Each gripping head of a plate crane hangs on a sliding rod. Datum: the underside of the head's holder, z up.

- Guide bush: bore 25, z -60 to 30. A 6 mm pin at z -15 stands 2.5 into the bore, to stop the rod turning.
- On the bush: a rubber spring with washers, bore 16.5, 112 high. An M16 lock nut 20 high above it carries the load.
- Below: a swivel with an M20 thread 30 deep, its top face at z -220.
- A return spring, bore 36, lies between swivel and bush.
- Motion: 40 up on touching down, where the rod itself must stop; about 21 down under load.
- Load: 3.4 kN pull, and 150 N sideways at z -268.
- Dust and scale; no grease at the bush.
- The rod must be held while the swivel is tightened.
- 200 a year.

The rod slides dry among scale, so it must not rust: stainless 303, which also turns well. It is turned at both ends from bright 32 bar, whose skin stays as the body and fits inside the return spring.

The sliding part is 24.9, for 0.1 of play. The body's shoulder lies at z -100, so it meets the bush after exactly 40 of upward stroke.

A slot 6.2 wide and 3 deep takes the pin. It runs from z -61 up through the top of the sliding part, which covers 40 up and 21 down.

Above z 30 a 16 mm spindle carries the rubber spring and ends in M16 at z 167, 5 above the nut. In that thread the pull makes 3,400 / 157 = 22 MPa. Below is an M20 stud 25 long with a relief of 16.4. With the rod 21 down, the side force bends the slotted part by about 27 MPa.

An 8 mm cross hole takes a tommy bar for tightening, with the return spring pushed up.

The model, in CadQuery:

```python
"""Head stem."""

import cadquery as cq

LEAD_IN = 1
HOLDER_T = 20
BUSH_BELOW = 60
BUSH_FLANGE_T = 10
STEM_D, STEM_PLAY, STEM_BODY, STEM_TOP, STEM_THREAD, STEM_RELIEF, TOMMY_D = 25, 0.1, 32, 167, 25, 5, 8
HEAD_STROKE, HEAD_DROP = 40, 290
BUSH_TOP = HOLDER_T + BUSH_FLANGE_T
KEY_PIN_Z = -15
STEM_SLOT_W = 6.2
STEM_SLOT_DEEP = 3
SWIVEL_L = 70
STEM_DROP = HEAD_DROP - SWIVEL_L

STEM_SHOULDER, TOMMY_Z, STEM_SLOT_END = -BUSH_BELOW - HEAD_STROKE, -STEM_DROP + 30, KEY_PIN_Z - HEAD_STROKE - 3
STEM_NECK, SPINDLE_D = 16.4, 16  # the M20 thread's relief, DIN 76; the spindle ends in M16


def make_head_stem():
    low, slide, body = -STEM_DROP - STEM_THREAD, (STEM_D - STEM_PLAY) / 2, STEM_BODY / 2
    lower_end = [(0, low), (10 - 2 * LEAD_IN, low), (10, low + 2 * LEAD_IN), (10, -STEM_DROP - STEM_RELIEF), (STEM_NECK / 2, -STEM_DROP - STEM_RELIEF), (STEM_NECK / 2, -STEM_DROP)]
    shank = [(body, -STEM_DROP), (body, STEM_SHOULDER), (slide, STEM_SHOULDER), (slide, BUSH_TOP - LEAD_IN), (slide - LEAD_IN, BUSH_TOP)]
    upper_end = [(SPINDLE_D / 2, BUSH_TOP), (SPINDLE_D / 2, STEM_TOP - 2 * LEAD_IN), (SPINDLE_D / 2 - 2 * LEAD_IN, STEM_TOP), (0, STEM_TOP)]
    stem = (
        cq.Workplane("XZ")
        .polyline(lower_end + shank + upper_end)
        .close()
        .revolve(360, (0, 0), (0, 1))
    )
    tommy_hole = (
        cq.Workplane("YZ")
        .center(0, TOMMY_Z)
        .circle(TOMMY_D / 2)
        .extrude(STEM_BODY, both=True)
    )
    # the slot runs out through the top of the shank
    slot = (
        cq.Workplane("YZ")
        .workplane(offset=slide)
        .center(0, BUSH_TOP)
        .slot2D(2 * (BUSH_TOP - STEM_SLOT_END) + STEM_SLOT_W, STEM_SLOT_W, 90)
        .extrude(-STEM_SLOT_DEEP)
    )
    return stem.cut(tommy_hole).cut(slot)


result = make_head_stem()
```
